- One sheet of the steel core that carries a motor's magnets and closes their flux.
- Core length 60, in two halves of 30. The second half is turned 7.5° against the first.
- Shaft seat: 22.08, knurled, pressed in.
- Magnets: eight round each half, at 45°. Inner radius 18.02, each spanning 41.4°, 0.9 thick at the edges and 2.8 in the middle. They are bonded on and wrapped with a band, and must be placed without a jig.
- Torque 7.17 N m at peak, speed 3000 rpm.
- 1.2 million sheets a year.

At 1.2 million sheets a year the part is a stamping, with everything cut in the die. The sheet is 0.5 mm M400-50A electrical steel, so 120 make the core.

The outside is 36 mm, to match the magnets. Half of each pole's flux turns along the ring to the next pole. That half covers π × 18 / 8 = 7.1 mm of rim, and the ring is 7 mm deep, so the steel runs at about the density under the magnets.

Eight ribs, 1 mm wide and 0.6 mm high, stand in the 1.13 mm gaps between magnets and set their places. They stay below the 0.9 mm magnet edges, so the band never bears on them.

The 22 mm bore is plain. The knurl carries the torque, so one sheet serves both halves at either angle.

CAD program (build123d, mm):

```python
"""Rotor lamination."""

from math import dist
from build123d import *

SHEET = 0.5
POLES = 8
CORE_D = 36
CORE_RIB = (1, 0.6)
CORE_SEAT = 22
CUT = Mode.SUBTRACT


def outline(points, plane=Plane.XY):
    """A sketch of a polygon; a third number rounds that corner."""
    with BuildSketch(plane) as sketch:
        Polygon(*[p[:2] for p in points], align=None)
        for radius in sorted({p[2] for p in points if len(p) > 2}):
            corners = [p[:2] for p in points if len(p) > 2 and p[2] == radius]
            fillet([v for v in sketch.vertices() if any(dist((v.X, v.Y), c) < 1e-4 for c in corners)], radius)
    return sketch.sketch


def oblong(u0, u1, v0, v1, *radius):
    return [(u0, v0, *radius), (u1, v0, *radius), (u1, v1, *radius), (u0, v1, *radius)]


def core_outline():
    w, h = CORE_RIB
    return oblong(CORE_D / 2 - 1, CORE_D / 2 + h, -w / 2, w / 2, 0.25)


with BuildPart() as lamination:
    with BuildSketch():
        Circle(CORE_D / 2)
        for k in range(POLES):
            add(outline(core_outline()), rotation=(k + 0.5) * 360 / POLES)
        Circle(CORE_SEAT / 2, mode=CUT)
    extrude(amount=SHEET)

result = lamination.part
```
